A gearmotor has to hang on the end of a worm case, outdoors, and come off without disturbing the worm. Take the case's end face as datum: 68 mm square, four M6 tapped holes on a 53 mm square, and an O-ring groove reaching 59.4 mm across. A bearing ring sits 0.5 mm below it, with a 35 mm bore free to 3 mm below the datum and nine 4.3 mm locking holes, 4.5 mm deep, on a 44 mm circle. This part must keep the ring from turning. The gearhead face is 56 mm across, with a 26 mm pilot 3.5 mm high and four M5 tapped holes on 42 mm; between them, four notches 8 mm wide cut in from its edge to 20.5 mm from the axis. Its 12 mm shaft reaches 43 mm beyond the face and must enter the worm by at least 28 mm; the worm's end is 3 mm below the datum. Torque is 48 N m, motor mass about 2.6 kg. Hosed water must stay out. We'll use 2,000 a year.

The M5 screws have to go in from the case side, because the gearhead's holes face that way. So the adapter is screwed to the motor first, and the two come off together by the four M6 screws. Unload or prop the axis before that: there is no brake, and should the worm's friction fall to 0.10, the full holding load leaves 12 N m for the motor to hold.

It is a 66 mm square plate, 9.5 mm thick, sand cast in ductile iron, milled and painted. That thickness takes counterbores 5.2 mm deep, which sink the M5 heads 0.2 mm below the joint face, and still leaves 3.5 mm of iron under them. The shaft enters the worm by 43 − 9.5 − 3 = 30.5 mm. Torque puts only 48 / 0.021 / 4 = 570 N on each M5 screw.

A 26 mm bore takes the pilot, with 0.5 mm to spare at its floor. Round it, a recess 52 mm across and 0.8 mm deep takes a 1 mm gasket, which is squeezed by a fifth while the gearhead seats on the rim. The gasket's bore is 34 mm, so that a band 3.5 mm wide still seals inside the gearhead's notches. A spigot centres the plate in the bearing ring, and a 4 mm pin locks that ring.

The model, in FreeCAD:

```python
"""Motor adapter."""

import math
import FreeCAD as App
import Part
from FreeCAD import Vector

SLIP = 0.04  # comes off the spigot's diameter
LEAD_IN = 0.5
CLEARANCE = {2.5: 2.7, 3: 3.4, 4: 4.5, 5: 5.5, 6: 6.6, 8: 9, 10: 11}
DRILL_POINT = 140
WORM_SEAL = (25, 35, 5)
CAP_SCREW_SQUARE = 53
LOCK_CIRCLE = 44
LOCK_ANGLE = 45
LOCK_PIN, LOCK_PIN_SEAT = (4, 8), 4.5
PLATE = 66
ADAPTER_THICK = 9.5
PLATE_CORNER = 6
GASKET_RECESS = (52, 0.8)
SPIGOT_D, SPIGOT, ADAPTER_HOLE_D = WORM_SEAL[1] - SLIP, 2.5, 20
PILOT_D, PILOT, FACE_SCREW_CIRCLE, FACE_COUNTERBORE = 26, 3.5, 42, (9, 5.2)  # gearhead face


def polar(radius, angle):
    return radius * math.cos(math.radians(angle)), radius * math.sin(math.radians(angle))


def circle_of(diameter, count, start=0):
    return [polar(diameter / 2, start + 360 * k / count) for k in range(count)]


def turned(*corners):
    """A solid of revolution about Z from an outline of (radius, z) corners."""
    points = [Vector(r, 0, z) for r, z in corners]
    face = Part.Face(Part.makePolygon(points + points[:1]))
    return face.revolve(Vector(0, 0, 0), Vector(0, 0, 1), 360)


def rounded_square(size, radius, z):
    h, c = size / 2, size / 2 - radius
    up = Vector(0, 0, 1)
    return Part.Wire([
        Part.makeLine(Vector(h, -c, z), Vector(h, c, z)),
        Part.makeCircle(radius, Vector(c, c, z), up, 0, 90),
        Part.makeLine(Vector(c, h, z), Vector(-c, h, z)),
        Part.makeCircle(radius, Vector(-c, c, z), up, 90, 180),
        Part.makeLine(Vector(-h, c, z), Vector(-h, -c, z)),
        Part.makeCircle(radius, Vector(-c, -c, z), up, 180, 270),
        Part.makeLine(Vector(-c, -h, z), Vector(c, -h, z)),
        Part.makeCircle(radius, Vector(c, -c, z), up, 270, 360),
    ])


def point_of(d):
    return d / 2 / math.tan(math.radians(DRILL_POINT / 2))


def drilled(d, depth, x, y):
    """A blind hole with the drill's point, going up from z = 0."""
    hole = Part.makeCylinder(d / 2, depth, Vector(x, y, 0))
    return hole.fuse(Part.makeCone(d / 2, 0, point_of(d), Vector(x, y, depth)))


CAP_HOLES = circle_of(CAP_SCREW_SQUARE * math.sqrt(2), 4, 45)
FACE_HOLES = circle_of(FACE_SCREW_CIRCLE, 4)


def square_plate(thick):
    """The plate, drafted from the joint face z = 0; its spigot enters the bearing ring, and its pin locks that ring."""
    inset = thick * math.tan(math.radians(1.5))
    plate = Part.makeLoft([
        rounded_square(PLATE, PLATE_CORNER, 0),
        rounded_square(PLATE - 2 * inset, PLATE_CORNER - inset, thick),
    ], True, True)
    spigot = turned((0, 0), (0, -SPIGOT), (SPIGOT_D / 2 - LEAD_IN, -SPIGOT),
                    (SPIGOT_D / 2, -SPIGOT + LEAD_IN), (SPIGOT_D / 2, 0))
    plate = plate.fuse(spigot).removeSplitter()
    for x, y in CAP_HOLES:
        plate = plate.cut(Part.makeCylinder(CLEARANCE[6] / 2, thick, Vector(x, y, 0)))
    return plate.cut(drilled(LOCK_PIN[0], LOCK_PIN_SEAT, *polar(LOCK_CIRCLE / 2, LOCK_ANGLE)))


pilot_floor = ADAPTER_THICK - PILOT - LEAD_IN
recess_floor = ADAPTER_THICK - GASKET_RECESS[1]

adapter = square_plate(ADAPTER_THICK)
adapter = adapter.cut(turned(
    (0, -SPIGOT), (ADAPTER_HOLE_D / 2, -SPIGOT), (ADAPTER_HOLE_D / 2, pilot_floor), (PILOT_D / 2, pilot_floor),
    (PILOT_D / 2, recess_floor - LEAD_IN), (PILOT_D / 2 + LEAD_IN, recess_floor), (0, recess_floor)))
adapter = adapter.cut(Part.makeCylinder(GASKET_RECESS[0] / 2, GASKET_RECESS[1], Vector(0, 0, recess_floor)))
for x, y in FACE_HOLES:
    base = Vector(x, y, -SPIGOT)
    adapter = adapter.cut(Part.makeCylinder(FACE_COUNTERBORE[0] / 2, SPIGOT + FACE_COUNTERBORE[1], base))
    adapter = adapter.cut(Part.makeCylinder(CLEARANCE[5] / 2, SPIGOT + ADAPTER_THICK, base))

result = adapter.removeSplitter()
Part.show(result)
```
